To work a hand lock on a test table, the operator swings and slides a 12 mm bolt by a handle standing square to it. The bolt has an M5 cross thread with a flat seat 4 mm from its axis, and nothing may stick out at its far side, since it slides in a close bore. The handle passes through a gate 8.4 mm wide in a guide that reaches 16 mm to each side of the bolt's axis. In its rest positions it lies parallel to a painted surface 14 mm below that axis. Expect a push of about 20 N at the grip. The need is 40 a year, indoors.

A plain stem with a ball gives a grip from every side as the handle swings over. Both are turned in one piece from C45 bar, so no knob can work loose, and then blackened.

The stem is 8 mm in diameter, which leaves 0.4 mm of play in the gate. It is 44 mm long to the centre of a 16 mm ball. The ball starts 40 mm from the bolt's axis, so 24 mm of stem stand free beside the guide for the fingers. Below the ball 6 mm remain to the painted surface.

The M5 end is 8 mm long. From a seat 4 mm off the axis it ends 4 mm beyond it, still 2 mm inside the bolt. A 3.8 mm relief lets the shoulder seat fully. Even with no help from that shoulder, 20 N at 44 mm gives only about 160 MPa there.

CAD program (OpenSCAD, mm):

```openscad
// Lock handle: z runs from the shoulder, which sits 4 mm off the bolt's axis, toward the ball.

$fn = 96;

EDGE = 0.5;  // broken edges
HANDLE_D = 8;
HANDLE_L = 44;
KNOB_D = 16;

HANDLE_THREAD_L = 8;

// corners (diameter, z) of the turned section
HANDLE_SECTION = [
    [0, -HANDLE_THREAD_L],
    [5 - 2 * EDGE, -HANDLE_THREAD_L],
    [5, -HANDLE_THREAD_L + EDGE],
    [5, -1.5],
    [3.8, -1.5],
    [3.8, 0],
    [HANDLE_D, 0],
    [HANDLE_D, HANDLE_L],
    [0, HANDLE_L]
];

module half_section(section) {
    polygon([for (c = section) [c[0] / 2, c[1]]]);
}

module half_disc(d) {
    intersection() {
        circle(d = d);
        translate([0, -d])
            square([d, 2 * d]);
    }
}

module lock_handle() {
    rotate_extrude() {
        half_section(HANDLE_SECTION);
        translate([0, HANDLE_L])
            half_disc(KNOB_D);
    }
}

lock_handle();
```
